A robot's hand turns on a 15 mm stainless shaft in two 6802 ball bearings (15 x 24 x 5 mm), which sit in the ends of a hollow stainless shaft. Their outer rings rest against shoulders 28.5 mm apart, and the bore between the shoulders is 21.5 mm. A nut on the inner shaft clamps both inner rings, which are 17.9 mm across, and this part stands between them. The hand must have no play at its tip, yet the fitter should not have to set the bearings by feel. It works in clean-room air at 15 to 35 °C, and 200 are needed a year.

The length does the work. If the spacer were as long as the 28.5 mm between the shoulders, the bearings would keep their own play. If it is shorter, the nut draws the inner rings together, which loads the balls against the outer rings once the play is used up. The fitter only tightens the nut until the stack is solid. How much shorter it must be depends on the bearings' own play, and no fixed length suits every pair. With normal clearance a 6802 has 0.003 to 0.018 mm of radial play, which is about 0.03 to 0.08 mm along the shaft, and the inner rings must come together by that much before the balls are loaded. With a fixed 28.45 mm, which draws the rings together by 0.05 mm, a loose pair keeps up to 0.03 mm of play, and its hand misses the need. So I make the sleeve 28.6 mm long, and it is ground for each wrist: clamp it between the inner rings on their shaft, with nothing yet over the ends of the hollow shaft, read on a dial gauge how far the inner shaft slides to and fro, and grind the sleeve shorter by that travel and 0.01 mm more. The shaft has to be in the rings for this, since a tight seat swells them and takes up some of their play. That is set by gauge, not by feel. From then on the sleeve stays with its own bearings and shafts. The model has the 28.6 mm to grind from, so in the assembly it overlaps each inner ring by 0.05 mm. The preload still has to be checked on the first wrist.

The sleeve is 18 mm across, which covers the inner rings' faces and stays 1.75 mm clear of the hollow shaft. Its bore of 15.1 mm slides over the inner shaft without locating on it.

It is turned and bored from 304, and both ends are faced, then one is ground to length, since their distance and squareness set the preload. 304 doesn't hold on a magnetic chuck, so the sleeve is ground in a collet. The same steel as the shafts grows with them when it gets warm, and needs no coating that would change the length.

The part in build123d (millimetres):

```python
"""Bearing spacer."""

from build123d import *

RING_MID = 6
LOWER_BELT_Z = 30.5
OUTER_TOP = 75
INNER_D = 15
INNER_BEARING_W = 5
INNER_NECK = 18
GRIND_STOCK = 0.1  # beyond the distance of the shoulders; each sleeve is ground to its own pair of bearings
OUTER_LOW = LOWER_BELT_Z + RING_MID
Z = Vector(0, 0, 1)
CUT = Mode.SUBTRACT


def about(middle, size):
    return middle - size / 2, middle + size / 2


def rod(d, start, way, length, mode=Mode.ADD):
    add(Solid.make_cylinder(d / 2, length, Plane(start, z_dir=way)), mode=mode)


def disc(d, z, mode=Mode.ADD, at=(0, 0)):
    rod(d, (*at, min(z)), Z, max(z) - min(z), mode)


with BuildPart() as spacer:
    z = about((OUTER_LOW + OUTER_TOP) / 2, OUTER_TOP - OUTER_LOW - 2 * INNER_BEARING_W + GRIND_STOCK)
    disc(INNER_NECK, z)
    disc(INNER_D + 0.1, z, CUT)

result = spacer.part
```
